The black plastic cap over each motor of our walking exoskeleton has a 12 mm hole in the middle of its flat top, where the wall is 1.5 mm thick. Please close it. The closure should keep dust out and read as a bright round centre from across a room. Electronics lie close beneath, so nothing may reach below the wall's inner face. On the outside it passes door frames and sleeves, so keep it under 2 mm proud with no edge that catches. It carries no load, it's glued in once and never opened. Four per machine, 200 a year.

A bright finish that survives door frames suggests metal, not paint. A small disc of 6061, turned from bar and left bare, gives that with no tooling.

The neck is 11.9 mm across, 0.1 mm under the hole, which leaves room for a film of glue. It is 1.2 mm long, 0.3 mm less than the wall's thickness. A neck of the full 1.5 mm would end flush with the wall's inner face only if both were true to size: 0.1 mm too long, in a wall 0.1 mm thin, it would reach 0.2 mm below that face, which isn't allowed. With the same errors the shorter neck still ends 0.1 mm above it. Its tip tapers to 11.3 mm to find the hole.

The flange is 16 mm wide, covering the hole's rim by 2 mm all round and giving the glue a flat face. It stands 1.2 mm proud. From 0.5 mm up, its edge slopes in to 13 mm, so a sleeve slides over it.

CAD program (OpenSCAD, mm):

```openscad
// Cap plug.

$fn = 96;

edge = 0.3;  // lead-in on turned edges
cap_wall = 1.5;
neck_l = cap_wall - 0.3;  // ends short of the wall's inner face, as long as the errors of the two add up to less than 0.3
plug_hole = 12;
plug_d = 16;

// [diameter, z]
cap_plug = [
    [0, -neck_l],
    [plug_hole - 0.7, -neck_l],
    [plug_hole - 0.1, edge - neck_l],
    [plug_hole - 0.1, 0],
    [plug_d, 0],
    [plug_d, 0.5],
    [plug_d - 3, 1.2],
    [0, 1.2]
];

module turned(profile) {
    rotate_extrude()
        polygon([for (p = profile) [p[0] / 2, p[1]]]);
}

turned(cap_plug);
```
